This part steers the left front wheel of a slow 780 kg vehicle. Datum: the kingpin's axis at axle height; x forward, y outward, z up.

- The axle ends in a 50 mm square block with flanged bushes, 76 mm high over the flanges, which are 32 mm across. The 20 mm kingpin runs through it.
- The wheel's stub axle has a 24.9 mm spigot. Its shoulder must sit at y = 50, z = 0, square to y, and it can be welded.
- A tie rod's ball joint takes an M12 bolt at x = -120, y = -34. The ball's 20 mm wide race stands on a face at z = -38.
- A 20 mm round stop hangs under the axle at x = -5, y = -55, from z = -25 down to z = -46. The tie rod's arm must meet it at 37°, before arm and tie rod come into line.

The wheel's middle is at y = 95. It presses up with 3.44 kN in a shock. The tie rod pushes with 1 kN. Steering goes to 37°. Spray and grit. 100 a year.

A fork round the bush block and an arm for the tie rod could be three welded pieces. I bend them from one blank of 8 mm S355 instead, so no weld lies in the steering arm.

The fork is 60 mm wide. Its legs stand 76.6 mm apart, which leaves 0.6 mm over the bushes. The lower leg runs on into the arm, with its upper face at z = -38 and a 12.2 mm hole. The web's outer face is at y = 50 and has a 25 mm hole for the spigot.

The lower leg carries the wheel: 3,440 N over the 30 mm from flange edge to mid-web is 103 N m, on 640 mm³ 161 MPa; the web is loaded nearly as high. The arm is at least 34 mm wide, and 1 kN puts less than 70 MPa on it. It tapers from 40 mm at the kingpin, and at that width its edge meets the stop at 37°.

Both kingpin holes are reamed in line after bending, as no press brake would place them well enough.

The part in build123d (millimetres):

```python
"""Left knuckle."""

import math
from functools import cache
from build123d import *

KNUCKLE_T = 8
KNUCKLE_WEB = 50
KNUCKLE_GAP = (-38, 38.6)
STEER_ARM = 120
ACKERMANN = 34
CUT = Mode.SUBTRACT
X = Vector(1, 0, 0)
Z = Vector(0, 0, 1)


def rounded(corners, inset=0, closed=True):
    """Lines and arcs through corners (u, v, radius), moved to their left by inset."""
    points, ends, edges = [Vector(c[0], c[1]) for c in corners], [], []
    for k, (point, corner) in enumerate(zip(points, corners)):
        come, go = (point - points[k - 1]).normalized(), (points[(k + 1) % len(points)] - point).normalized()
        if not closed:
            come, go = go if k == 0 else come, come if k == len(points) - 1 else go
        turn = math.atan2(come.cross(go).Z, come.dot(go))
        left = Z.cross(come + go).normalized()
        point = point + left * (inset / math.cos(turn / 2))
        radius = corner[2] - inset * math.copysign(1, turn) if len(corner) > 2 else 0
        reach = radius * abs(math.tan(turn / 2))
        ends.append((point - come * reach, point + left * math.copysign(radius / math.cos(turn / 2) - radius, turn), point + go * reach))
    for k, (start, middle, end) in enumerate(ends):
        if (end - start).length > 1e-6:
            edges.append(Edge.make_three_point_arc(start, middle, end))
        following = ends[(k + 1) % len(ends)][0]
        if (closed or k < len(ends) - 1) and (following - end).length > 1e-6:
            edges.append(Edge.make_line(end, following))
    return edges


def outline(corners, inset=0, z=0):
    """The face inside corners, which run anticlockwise."""
    return Face(Wire(rounded(corners, inset))).translate((0, 0, z))


def prism(face, z0, z1, mode=Mode.ADD, plane=Plane.XY):
    """Extrudes a face, or the outline of corners, from z0 to z1 of a plane."""
    face = outline(face) if isinstance(face, list) else face
    extrude(plane.offset(z0) * face, z1 - z0, dir=plane.z_dir, mode=mode)


def boss(d, z0, z1, places=((0, 0),), plane=Plane.XY, mode=Mode.ADD):
    """Extrudes circles from z0 to z1 of a plane."""
    with BuildSketch(plane.offset(z0)) as circles:
        with Locations(*places):
            Circle(d / 2)
    extrude(circles.sketch, z1 - z0, dir=plane.z_dir, mode=mode)


def holes(d, places=((0, 0),), z0=-2000, z1=2000, plane=Plane.XY):
    boss(d, z0, z1, places, plane, CUT)


def folded(path, t, z0, z1, radius=None, plane=Plane.XY):
    """A bent strip whose metal lies to the left of path; a corner may have a rolled radius of its own."""
    corners = [path[0]]
    for a, b, c in zip(path, path[1:], path[2:]):
        left = (b[0] - a[0]) * (c[1] - b[1]) > (b[1] - a[1]) * (c[0] - b[0])
        corners.append(b if len(b) > 2 else (*b, (radius or t + t // 3) + t * left))
    near, far = (rounded([*corners, path[-1]], inset, closed=False) for inset in (0, t))
    prism(Face(Wire([*near, Edge.make_line(near[-1] @ 1, far[-1] @ 1), *far, Edge.make_line(near[0] @ 0, far[0] @ 0)])), z0, z1, plane=plane)


def lever(length, r0, r1):
    """The outline round two circles on the x axis."""
    side = Vector(r0 - r1, math.sqrt(length ** 2 - (r0 - r1) ** 2)) / length
    a, b = side * r0, X * length + side * r1
    c, d = Vector(b.X, -b.Y), Vector(a.X, -a.Y)
    return Face(Wire([Edge.make_three_point_arc(a, X * -r0, d), Edge.make_line(d, c), Edge.make_three_point_arc(c, X * (length + r1), b), Edge.make_line(b, a)]))


@cache
def make_left_knuckle():
    low, high = KNUCKLE_GAP[0] - KNUCKLE_T, KNUCKLE_GAP[1] + KNUCKLE_T
    with BuildPart() as part:
        folded([(-24, low), (KNUCKLE_WEB, low), (KNUCKLE_WEB, high), (-24, high)], KNUCKLE_T, -30, 30, 15, Plane.YZ)
        arm = lever(math.hypot(STEER_ARM, ACKERMANN), 20, 17).rotate(Axis.Z, 180 + math.degrees(math.atan2(ACKERMANN, STEER_ARM)))
        prism(arm, low, KNUCKLE_GAP[0])
        holes(20)
        holes(12.2, [(-STEER_ARM, -ACKERMANN)])
        holes(25, z0=0, z1=100, plane=Plane.ZX)
    return part.part


result = make_left_knuckle()
```
